The top of an eight-sided robot cabinet, 500 mm across flats, needs its main cover, from the left side to a seam 84 mm right of the centre line. With x rearward from the cabinet's axis, it must leave room for a turntable of 174 mm diameter at x = 159, an arm trough 78 mm wide from there forward to x = −214, and a switch tray of 99.6 × 85.6 mm centred at x = 8, 162 mm to the left; it also carries two antennas with 6.35 mm threads at x = −198, 74 mm to each side, and a screen stand with four M4 threads at x = −224, beside a lead whose plug measures 12.4 × 6.5 mm. Nine M3 threads support it from below, people lean on it with 130 N, hands and sleeves pass over it, and 100 are needed a year.

Everything that it carries hangs from or stands on one level, so the cover is a flat sheet: laser-cut, no bends, one piece from screen to rear. 5052 in 2 mm just takes a flush M3 head, whose countersink is about 1.7 deep, so no screw head catches a sleeve. Edges are broken 0.3 before powder coating. The coat, 0.06 to 0.1 on each wall, can take all of the 0.15 that the antennas' holes have to spare, so those two are plugged for it.

The turntable gets a gap of 1 mm all round. Its hole runs into the trough's slot, which leaves a 36 mm strip at the front for the screen's four screws and a 16 × 10 slot for the plug.

On the right the hole also breaks through the seam's edge, for 54 mm, and would leave a sharp point of about 18° at each end of the break, which can cut a hand or catch a sleeve. So each point is rounded to a radius of 1 mm, which takes about 5 mm off its length and leaves 63 mm between the two.

Behind the turntable only 3 mm of sheet is left at the narrowest. That is the weak spot in handling. Once fitted, two screws at each end of that bridge hold it down.

The tray hangs from four flush studs, pressed into holes just outside its rounded corners.

The model, in CadQuery:

```python
"""White deck."""

import math
import cadquery as cq

REAR, RIGHT_REAR, RIGHT, RIGHT_FRONT, FRONT, LEFT_FRONT, LEFT, LEFT_REAR = range(0, 360, 45)
HALF = 250  # centre to each face
CORNER = HALF * math.tan(math.radians(22.5))  # half the width of a face
SKIN_T = 2
INSIDE = HALF - SKIN_T
SEAM = 0.4  # between two panels
EDGE_BREAK = 0.3  # on the cut edges of the panels that a hand meets
SEAM_Y = 84  # where the white panels meet the black ones
CLEAR = {2: 2.2, 2.5: 2.7, 3: 3.4, 4: 4.5, 5: 5.5, 6: 6.6, 8: 9, 12: 13}  # clearance holes
SUNK = {2: 4.48, 2.5: 5.6, 3: 6.72}  # countersinks for ISO 10642 heads
CLEAT_HOLE = 11
BED_W = 78
BED_FRONT = -214
TURN_X, TURN_R, TURN_GAP = 159, 87, 1
POINT_R = 1  # on the points that the turntable's hole leaves at the seam
POCKET_X, POCKET_Y, POCKET_L, POCKET_W, POCKET_R = 8, 162, 100, 86, 12
POCKET_STUDS = (100, 90)
ANTENNA_X = -198
ANTENNA_Y = 74
ANTENNA_HOLE = 6.5  # plugged for powder coating
WHITE_POSTS = [(214, -77), (237, -77), (102, 77), (214, 77), (237, 77)]
WHITE_CLEATS = [(FRONT, -74), (LEFT_FRONT, -84), (LEFT, -81), (LEFT, 81)]  # face, and place along it
STAND_SCREW_X = -224
STAND_SCREWS = [(STAND_SCREW_X, y) for y in (-38, -18, 18, 38)]
SCREEN_LEAD, SCREEN_LEAD_HOLE = (-223, 0), (10, 16)  # passes a USB-C plug's body, 6.5 x 12.35, and takes a split grommet


def on_face(face, along, reach=HALF):
    c, s = math.cos(math.radians(face)), math.sin(math.radians(face))
    return reach * c - along * s, reach * s + along * c


def window(length, width, r, at):
    """A cutter for a rectangular window with rounded corners."""
    return (
        cq.Workplane("XY")
        .box(length, width, SKIN_T, centered=(True, True, False))
        .edges("|Z")
        .fillet(r)
        .translate((at[0], at[1], 0))
    )


WHITE_DECK_SCREWS = WHITE_POSTS + [on_face(*cleat, INSIDE - CLEAT_HOLE) for cleat in WHITE_CLEATS]

beyond_seam = (
    cq.Workplane("XY")
    .box(3 * HALF, 2 * HALF, SKIN_T, centered=(True, False, False))
    .translate((0, SEAM_Y - SEAM / 2, 0))
)
turntable = cq.Workplane("XY").center(TURN_X, 0).circle(TURN_R + TURN_GAP).extrude(SKIN_T)
seam_points = cq.selectors.BoxSelector(
    (TURN_X - TURN_R / 2, SEAM_Y - 1, 0), (TURN_X + TURN_R / 2, SEAM_Y + 1, SKIN_T)
)

deck = (
    cq.Workplane("XY")
    .polyline([on_face(face, CORNER) for face in range(0, 360, 45)])
    .close()
    .extrude(SKIN_T)
    .edges("|Z")
    .fillet(2 * SKIN_T)
    .cut(beyond_seam)
    .cut(turntable)
    .edges("|Z")
    .edges(seam_points)
    .fillet(POINT_R)  # where it breaks through the seam's edge
    .cut(window(POCKET_L, POCKET_W, POCKET_R, (POCKET_X, -POCKET_Y)))
    .cut(window(TURN_X - BED_FRONT, BED_W, 2, ((BED_FRONT + TURN_X) / 2, 0)))
    .faces(">Z")
    .workplane(origin=(0, 0, 0))
    .pushPoints([SCREEN_LEAD])
    .slot2D(*SCREEN_LEAD_HOLE[::-1], 90)
    .cutThruAll()
)

# the outline and the windows are broken on both faces, the round holes stay as cut
deck = deck.faces("|Z").edges().chamfer(EDGE_BREAK)

result = (
    deck.faces(">Z")
    .workplane(origin=(0, 0, 0))
    .pushPoints([(ANTENNA_X, -ANTENNA_Y), (ANTENNA_X, ANTENNA_Y)])
    .hole(ANTENNA_HOLE)
    .pushPoints(STAND_SCREWS)
    .hole(CLEAR[4])
    .pushPoints(WHITE_DECK_SCREWS)
    .cskHole(CLEAR[3], SUNK[3], 90)
    .pushPoints(
        [
            (POCKET_X + i * POCKET_STUDS[0] / 2, -POCKET_Y + j * POCKET_STUDS[1] / 2)
            for i in (-1, 1)
            for j in (-1, 1)
        ]
    )  # flush clinch studs
    .hole(3)
)
```
